- Holds a gearmotor in a robot's beam and guides the bevel pinion on its front.
- Datum: the end of the beam's 16.5 mm bore; distances run toward the motor.
- Pinion: a shoulder of 7.2 mm at 0; a 5.97 mm shank that bears from 0 to 4 and from 10 to 14 mm; a 7.3 mm snap ring from 14.1 mm; its end at 15.8 mm, with a D-shaped bore that floats on the gearhead's 3 mm shaft with 0.05 mm of play all round. It turns at 130 rpm, with 94 N on the teeth 13.54 mm from the wheel's axis, which is 17 mm ahead of the datum.
- Gearmotor: 16 mm diameter, face at 19 mm, pilot 9 × 1 mm, M1.6 threads 6.5 mm to each side.
- Beam: a bore of only 16.3 mm from 0 to 0.6 mm; an upright slot 2.05 mm wide in the bore's end, for a pin 5.9 mm below the axis; and a 3.4 mm hole from above at 5 mm, for an M3 screw that ends 5 mm above the axis.
- Gearhead torque up to 0.3 N m. Greased. Must slide out with the motor.
- 200 a year.

The gearhead's small shaft should not carry tooth load, so the ring itself is the pinion's bearing. It is turned from phosphor bronze, with a reamed 6 mm bore 14 mm long.

The pinion bears at 2 and 12 mm, and its load acts 3.46 mm ahead of the datum. The front land takes 94 × 15.46 / 10 = 145 N and the rear one 51 N. On 6 × 4 mm that is 6 MPa at most.

Behind the bore an 8 mm relief clears the snap ring, and a 9 mm seat centres the gearhead. The outside is 16.47 mm, a hand fit in the beam.

The motor screws' heads stand outside the bearing, so they sit in two side notches 6 mm deep. A hole for a 2 mm pin lets the beam's slot take the torque: 0.3 N m / 5.9 mm = 51 N. An M3 thread from above locks the ring.

The model, in FreeCAD:

```python
"""Motor ring. Centres the gearhead, and carries the pinion on two lands 10 apart: of the greatest tooth load, 94 N, they take 145 and 51 N,
and the gearhead's shaft none. Z = 0 on the end of the beam's bore; Z runs toward the motor, and X is up."""

import math
import FreeCAD as App
import Part
from FreeCAD import Vector

NOSE_CHAMFER = 0.3
NOSE_EDGE = 0.2
SLIP = 0.03  # comes off a shaft or spigot that is pushed in by hand
DOWEL_D = 2
SHANK_D = 6
MOTOR_BORE = 16.5
MOTOR_BORE_END = 17
PILOT_D = 9
MOTOR_SCREW_Y = 6.5
RING_LENGTH, RING_NOTCH, RING_NOTCH_DEPTH = 19, 3.4, 6
JOURNAL, RELIEF_D, PILOT_SEAT = 14, 8, 1.3
RING_CHAMFER = 0.8
RING_PIN_Z = -5.9
RING_PIN_HOLE = 4
LOCK_SCREW_X = 22
CLEARANCE = {1.6: 1.8, 2: 2.2, 2.5: 2.9, 3: 3.4, 4: 4.5}
FACE_SCREWS = [(0, MOTOR_SCREW_Y), (0, -MOTOR_SCREW_Y)]


def section(points):
    """A half section through the Z axis, from (radius, height) corners."""
    corners = [Vector(x, 0, z) for x, z in points]
    return Part.Face(Part.makePolygon(corners + corners[:1]))


def turned(points):
    return section(points).revolve(Vector(0, 0, 0), Vector(0, 0, 1), 360)


def drill_point(diameter):
    return diameter / 2 / math.tan(math.radians(70))


def drilled_hole(diameter, depth):
    """A blind hole down from z = 0, with the drill's point."""
    return turned([(0, 0), (diameter / 2, 0), (diameter / 2, -depth), (0, -depth - drill_point(diameter))])


def notch(y):
    """A round-ended notch from a screw at y out through the rim."""
    half = RING_NOTCH / 2
    side = math.copysign(1, y)
    a, b = Vector(-half, y, 0), Vector(half, y, 0)
    c, d = Vector(half, 2 * y, 0), Vector(-half, 2 * y, 0)
    outline = Part.Wire([
        Part.Arc(a, Vector(0, y - side * half, 0), b).toShape(),
        Part.LineSegment(b, c).toShape(),
        Part.LineSegment(c, d).toShape(),
        Part.LineSegment(d, a).toShape(),
    ])
    return Part.Face(outline).extrude(Vector(0, 0, RING_NOTCH_DEPTH))


r, journal, relief, pilot = (MOTOR_BORE - SLIP) / 2, SHANK_D / 2, RELIEF_D / 2, PILOT_D / 2
step, edge = RING_LENGTH - PILOT_SEAT, NOSE_CHAMFER
ring = turned([(journal + NOSE_EDGE, 0), (r - RING_CHAMFER, 0), (r, RING_CHAMFER), (r, RING_LENGTH), (pilot + edge, RING_LENGTH), (pilot, RING_LENGTH - edge),
               (pilot, step), (relief, step), (relief, JOURNAL), (journal, JOURNAL), (journal, NOSE_EDGE)])
for _, y in FACE_SCREWS:  # room for the heads of the motor screws
    ring = ring.cut(notch(y))
for x, y in FACE_SCREWS:
    ring = ring.cut(Part.makeCylinder(CLEARANCE[1.6] / 2, RING_LENGTH, Vector(x, y, 0)))
ring = ring.cut(Part.makeCylinder(3 / 2, MOTOR_BORE, Vector(0, 0, LOCK_SCREW_X - MOTOR_BORE_END), Vector(1, 0, 0)))
pin_hole = drilled_hole(DOWEL_D, RING_PIN_HOLE)
pin_hole.Placement = App.Placement(Vector(RING_PIN_Z, 0, 0), App.Rotation(Vector(1, 0, 0), 180))
ring = ring.cut(pin_hole)

result = ring.removeSplitter()
Part.show(result)
```
